Where a coil leg turns outward at the end of a servomotor's stator, coils of other phases cross over it. A piece of insulation is needed between them. Heights are from the stack's end face, distances outward from the motor's axis along the leg.
- The leg's top is flat, 13 mm high, from 29.4 to 43.5 mm out, where the coil's end rises from it. It is 4.8 mm wide at its inner end and 8.4 mm from 36.5 mm outward.
- The crossing coils start at 14 mm high and lie between 29.1 and 41.6 mm out.
- A curved insulating sheet stands beyond, at radius 43.1 mm.
- The coils are taped; 400 V acts between them.
- The winding runs at 130 °C, briefly 150 °C, and is soaked in resin.
- 48,000 pieces a year.

The leg is flat on top and widens outward, so a flat trapezoid covers it and needs no forming. It is cut on a steel-rule die from a 0.35 mm laminate of PET film between aramid papers, which lies easily in the 1 mm between leg and crossing coils. The laminate is rated for 155 °C, so the short spells at 150 °C are within its limit.

The pad runs from 29 to 42.6 mm out, past both edges of the crossing coils. Its width grows from 6 to 10.4 mm, which gives 1 mm of overhang a side at the outer end. The outer corners lie at radius 42.9 mm, just inside the curved sheet.

The weak place is 36.5 mm out, where the leg steps to its full width. There the pad only just reaches the leg's edges, and the coils' tape and the resin must do the rest.

The model, in FreeCAD:

```python
"""Crossing pad. It lies on the bend of an outer coil, where another phase crosses over.

x runs outward from the motor's axis along the leg; z = 0 is the leg's top, 13 mm above the stack's end face.
"""

import FreeCAD as App
import Part
from FreeCAD import Vector

SLOT_TOP = 29
PAPER_T = 0.35
CROSSING_PAD = [(SLOT_TOP, -3), (42.6, -5.2), (42.6, 5.2), (SLOT_TOP, 3)]

corners = [Vector(x, y, 0) for x, y in CROSSING_PAD]
outline = Part.makePolygon(corners + corners[:1])
pad = Part.Face(outline).extrude(Vector(0, 0, PAPER_T))

result = pad
Part.show(result)
```
